End wall inside a sheet housing, screwed to a granite table's rear face (y = 0, rearward positive). Coordinates (x, z) start at the housing's lower left outer corner; the housing is 323 × 253 outside, of 2 mm sheet. The table fills the right side up to z = 150; its guide rail, between x = 151 and 246, rises to z = 195.

Table threads, M6: (211, 55), (291, 55), (206, 165).

Removable covers, M4. Left: z 35 and 215, at y -38 and -15. Right: z 167 and 201, y -38. Top: x 196 and 262, y -15.

Mounted units:
- box in front, M4: (16, 110), (86, 110)
- tank behind, M4: (61, 224), (37, 56)
- valve, M3: (103.5, 86), (138.5, 86)
- pressure switch, M3: (132, 159), (110, 181)

Passages: 12 mm grommets (49, 27), (93, 137); tensioning key (179.5, 57). Dust-band screws, M4: (182, 234.5), (270, 234.5), pulling 100 N forward.

300 a year.

One wall can locate the covers and carry the air units, so I fold it from a single 2 mm DC01 blank, laser cut and zinc plated. At 300 a year that needs no tooling.

Three flanges, 48 mm deep, point forward along the left, top and right. They give the side covers and the end cap a common seat and stiffen the wall against the dust band's pull. The right flange starts only above the table, since below that the stone is in the way.

Two millimetres holds barely three turns of an M4 thread, so covers and units screw into clinch nuts pressed into the sheet. The covers can then come off from outside, with nobody holding a nut. The M6 and band screws pass through plain holes. A 9 mm hole lets a key reach the belt's tensioning screw without taking the wall off.

CAD program (CadQuery, mm):

```python
"""Rear bulkhead, drawn in the machine's coordinates: the brief's x = y = z = 0 lies at (-541, 470, 605) here."""

import math
import cadquery as cq

BOTH = (-1, 1)
THICK_SHEET = 2
TABLE_Y = 470
RAIL_X = -295
RAIL_W = 95
RAIL_H = 75
DOVETAIL = 25
TABLE_LEFT = RAIL_X - RAIL_W + RAIL_H * math.tan(math.radians(DOVETAIL))
HOUSING_X = (-541, -218)
HOUSING_Z = (605, 858)
HOUSING_T = THICK_SHEET
SLOT_X = (-383, -241)
STRIP_Z = 758
BULKHEAD_FLANGE_Y, GROMMET_D = 424, 12
AIR_INLET, AIR_OUTLET, LEAD_HOLE = (-420, 526), (-492, 632), (-448, 742)       # grommets of the rear cap and the rear bulkhead
BAND_T = 0.5
Y_BAND_X = (-393, -237)
Y_BAND_Z = 840
ANCHOR_LUG_X = 44
DRIVE_STAND = 50
BRACKET_Z = (-49, -27)
EAR_T = 13
Y_BELT_Z = 700
CLEARANCE = {4: 4.5, 6: 6.6}
CLINCH_NUT = {3: 4.2, 4: 5.4}
COVER_SCREW_Y, CAP_SCREW_Y, HOUSING_SCREW_Z = 432, 455, (640, 820)


def folded(plane, line, t, span):
    """Sheet bent square along `line`, its outside at the bend, with an inside radius of one thickness."""
    start, corner, end = [cq.Vector(*at) for at in line]
    a, b = start - corner, end - corner

    def at(u, v):
        return (corner + a.normalized() * u + b.normalized() * v).toTuple()[:2]

    return (
        cq.Workplane(plane)
        .workplane(offset=span[0])
        .moveTo(*at(a.Length, 0))
        .lineTo(*at(2 * t, 0))
        .tangentArcPoint(at(0, 2 * t), relative=False)
        .lineTo(*at(0, b.Length))
        .lineTo(*at(t, b.Length))
        .lineTo(*at(t, 2 * t))
        .tangentArcPoint(at(2 * t, t), relative=False)
        .lineTo(*at(a.Length, t))
        .close()
        .extrude(span[1] - span[0])
    )


left, right = HOUSING_X[0] + HOUSING_T, HOUSING_X[1] - HOUSING_T
face, edge, top, t = TABLE_Y + THICK_SHEET, BULKHEAD_FLANGE_Y, HOUSING_Z[1] - HOUSING_T, THICK_SHEET
bottom, strip = HOUSING_Z[0] + 5, STRIP_Z + 2

wall = cq.Workplane("XZ", origin=(0, face, 0))
plate = (
    wall.polyline([(left + 2 * t, bottom), (right - 3 * t, bottom), (right - 3 * t, strip), (right - 2 * t, strip),
                   (right - 2 * t, top - 2 * t), (left + 2 * t, top - 2 * t)])
    .close()
    .extrude(t)
    .union(folded("XY", [(left + 20, face), (left, face), (left, edge)], t, (bottom, top - 2 * t)))
    .union(folded("XY", [(right - 20, face), (right, face), (right, edge)], t, (strip, top - 2 * t)))
    .union(folded("YZ", [(face, top - 20), (face, top), (edge, top)], t, (left + 2 * t, right - 2 * t)))
)

# Holes of the wall, as (x, z)
bulkhead_screws = [(-330, 660), (-250, 660), (-335, 770)]
box_screws = [(-490 + s * 35, 715) for s in BOTH]
valve_screws = [(AIR_INLET[0] + s * 17.5, 700 - 9) for s in BOTH]
pressure_screws = [(AIR_INLET[0] + s * 11, 775 - s * 11) for s in BOTH]
tank_screws = [(AIR_OUTLET[0] + s * 12, 745 + s * 84) for s in BOTH]
tension_screws = [(sum(Y_BAND_X) / 2 + s * ANCHOR_LUG_X, Y_BAND_Z - BAND_T) for s in BOTH]
jack_screw = (TABLE_LEFT - EAR_T / 2, Y_BELT_Z + sum(BRACKET_Z) / 2)

for d, points in (
    (CLEARANCE[6], bulkhead_screws),
    (CLINCH_NUT[4], box_screws + tank_screws),
    (CLINCH_NUT[3], valve_screws + pressure_screws),
    (CLEARANCE[4], tension_screws),
    (GROMMET_D + 0.5, [AIR_OUTLET, LEAD_HOLE]),
    (9, [jack_screw]),          # for the key that tightens the Y belt
):
    plate = plate.copyWorkplane(wall).pushPoints(points).circle(d / 2).cutBlind(t)

# Clinch nuts of the flanges
plate = (
    plate.copyWorkplane(cq.Workplane("YZ", origin=(left, 0, 0)))
    .pushPoints([(y, z) for y in (COVER_SCREW_Y, CAP_SCREW_Y) for z in HOUSING_SCREW_Z])
    .circle(CLINCH_NUT[4] / 2)
    .cutBlind(t)
    .copyWorkplane(cq.Workplane("YZ", origin=(right - t, 0, 0)))
    .pushPoints([(COVER_SCREW_Y, z) for z in (772, 806)])
    .circle(CLINCH_NUT[4] / 2)
    .cutBlind(t)
    .copyWorkplane(cq.Workplane("XY", origin=(0, 0, top - t)))
    .pushPoints([(x, CAP_SCREW_Y) for x in (SLOT_X[0] + 38, SLOT_X[1] - 38)])
    .circle(CLINCH_NUT[4] / 2)
    .cutBlind(t)
)

# The jack screw's ear stands DRIVE_STAND off the belt, as the drive does off the table.
result = plate
```
